- Carries the gearmotor that turns a robot's arm turret, below the deck inside the hull.
- Datum: turret axis, X and Y in the plate's plane.
- Hangs on three spacers, 11 mm in diameter, at (-61, 42), (-61, 76) and (0, 76), each with an M5 screw from below.
- Motor shaft at (-35.3, 50.4), with a 14 mm boss. Four M4 × 40 screws come up through the motor's 34 mm case, at -14 and +28 in X and ±14 in Y from the shaft.
- The turret gear, 49.5 mm in radius, turns above. Its screw heads come within 6 mm of the spacers' lower ends.
- Tooth force on the pinion: up to 1,000 N, 21 mm above the motor's face.
- Damp but sheltered. 60 a year.

This is a flat part with loose fits, so I laser-cut it from 4 mm 6061 and tap the four motor holes.

The tooth force tips the motor with 1,000 × 21 = 21 N m. It acts askew to screws that stand 42 and 28 mm apart, so one of them can see about 450 N, which an M4 thread in 4 mm of aluminium holds. The motor's screws reach 6 mm past its case, so they fill the thread.

The outline is a 75 × 54 mm rectangle that leaves 7 mm round the centres of the outer spacers and the motor's screws. A fourth spacer at (0, 42) would stand in the turret gear's path, so three have to do.

The boss gets a 14.2 mm hole. The spacer holes are 5.5 mm, which lets the fitter shift the plate 0.25 mm each way to set the gears' backlash before tightening.

CAD program (build123d, mm):

```python
"""Turret motor plate."""

from collections import namedtuple
from math import cos, radians, sin
from build123d import *

CLEAR = {3: 3.4, 4: 4.5, 5: 5.5, 6: 6.6, 8: 9, 10: 10.5}
TURRET_MODULE, TURRET_TEETH, PINION_ANGLE = 1.5, (18, 64), 125
MOTOR_PLATE_T = 4
TURRET_SPACERS = [(-61, 42), (-61, 76), (0, 76)]
WormMotor = namedtuple("WormMotor", "w h length d motor screws screw reach")
TURRET_MOTOR = WormMotor(40, 34, 58, 31, 56, ((-14, -14), (-14, 14), (28, -14), (28, 14)), 4, 26)
UP = (0, 0, 1)
X_POS = (1, 0, 0)
Y_POS = (0, 1, 0)
CUT = Mode.SUBTRACT
HANGING = (Align.CENTER, Align.CENTER, Align.MAX)


def frame(origin, z=UP, x=None):
    return Location(Plane(origin=origin, x_dir=x or (X_POS if abs(z[0]) < 0.5 else Y_POS), z_dir=z))


def polar(r, angle, about=(0, 0)):
    return about[0] + r * cos(radians(angle)), about[1] + r * sin(radians(angle))


def shifted(points, by):
    return [(x + by[0], y + by[1]) for x, y in points]


def spots(points, z, way=UP):
    """Mouths of holes in a face at height z; each place's Z points out of the metal."""
    return [frame((x, y, z), way) for x, y in points]


def block(x0, x1, y0, y1, z0, z1, r=0, mode=Mode.ADD, plane=Plane.XY):
    with BuildSketch(plane.offset(z0)) as base:
        with Locations(((x0 + x1) / 2, (y0 + y1) / 2)):
            RectangleRounded(x1 - x0, y1 - y0, r) if r else Rectangle(x1 - x0, y1 - y0)
    extrude(base.sketch, z1 - z0, dir=plane.z_dir, mode=mode)


def holes(places, d, depth):
    with Locations(*places):
        Cylinder(d / 2, depth, align=HANGING, mode=CUT)


PINION_AT = polar(TURRET_MODULE * sum(TURRET_TEETH) / 2, PINION_ANGLE)

with BuildPart() as plate:
    block(-68, 7, 29, 83, 0, MOTOR_PLATE_T, 5)
    holes(spots(TURRET_SPACERS, MOTOR_PLATE_T), CLEAR[5], MOTOR_PLATE_T)
    holes(spots([PINION_AT], MOTOR_PLATE_T), 14.2, MOTOR_PLATE_T)
    holes(spots(shifted(TURRET_MOTOR.screws, PINION_AT), MOTOR_PLATE_T), 4, MOTOR_PLATE_T)

result = plate.part
```
